Design the front wheel that a pipe crawler's track belt runs round. The belt is polyurethane, 18 mm wide and 8 thick, and its inside must run at a radius of 31.

Take the rail's outer face as datum. The belt's middle lies 12 mm out from it. A fixed stub, 15.9 in diameter, comes out of the rail and has its shoulder at 7. It carries a sealed 6201 bearing (12 x 32 x 10) from 7 to 17. An M6 button screw with an 18 mm washer holds the bearing's inner ring and ends at 22. A housing wall stands at 26.

At the drive's peak each run of belt pulls 290 N, so the wheel sees up to 580 N, at about 47 rpm, in dirty water. We need 60 a year.

The belt's load should pass straight through the single bearing, because one ball bearing resists tilting poorly. I make the wheel 22 mm wide and start the bearing seat 6 mm in. The middles of bearing and belt then coincide, and the 580 N has no lever.

It is turned from 6061 and anodised black against water and grit. The belt runs in a groove 18.4 wide and 62 across. Flanges 1.8 thick stand 2 mm up on both sides and keep it on.

The bearing's outer ring is pressed into a 32 mm seat against a shoulder with a 26 mm bore, which the 15.9 stub passes freely. The seat is 16 deep, 6 more than the bearing, so washer and screw head lie 1 mm below the outer face. The wheel clears the rail by 1 mm and the housing wall by 3.

The model, in CadQuery:

```python
"""Idler. Z runs outward along its axis from the wheel's inner face, which lies 1 mm out from the rail's outer face."""

import cadquery as cq

LEAD = 0.5  # lead-in chamfer
M7 = 0.01  # a bearing's grip in its seat

PULLEY_W = 22
PULLEY_R = 31
IDLER_SEAT = 6

groove = (
    cq.Workplane("XY", origin=(0, 0, 1.8))
    .circle(PULLEY_R + 4)
    .circle(PULLEY_R)
    .extrude(PULLEY_W - 3.6)
)

result = (
    cq.Workplane("XY")
    .circle(PULLEY_R + 2)
    .circle(26 / 2)
    .extrude(PULLEY_W)
    .faces(">Z")
    .workplane()
    .hole(32 - M7, PULLEY_W - IDLER_SEAT)
    .faces("<Z or >Z")
    .edges()
    .chamfer(LEAD)
    .cut(groove)
)
```
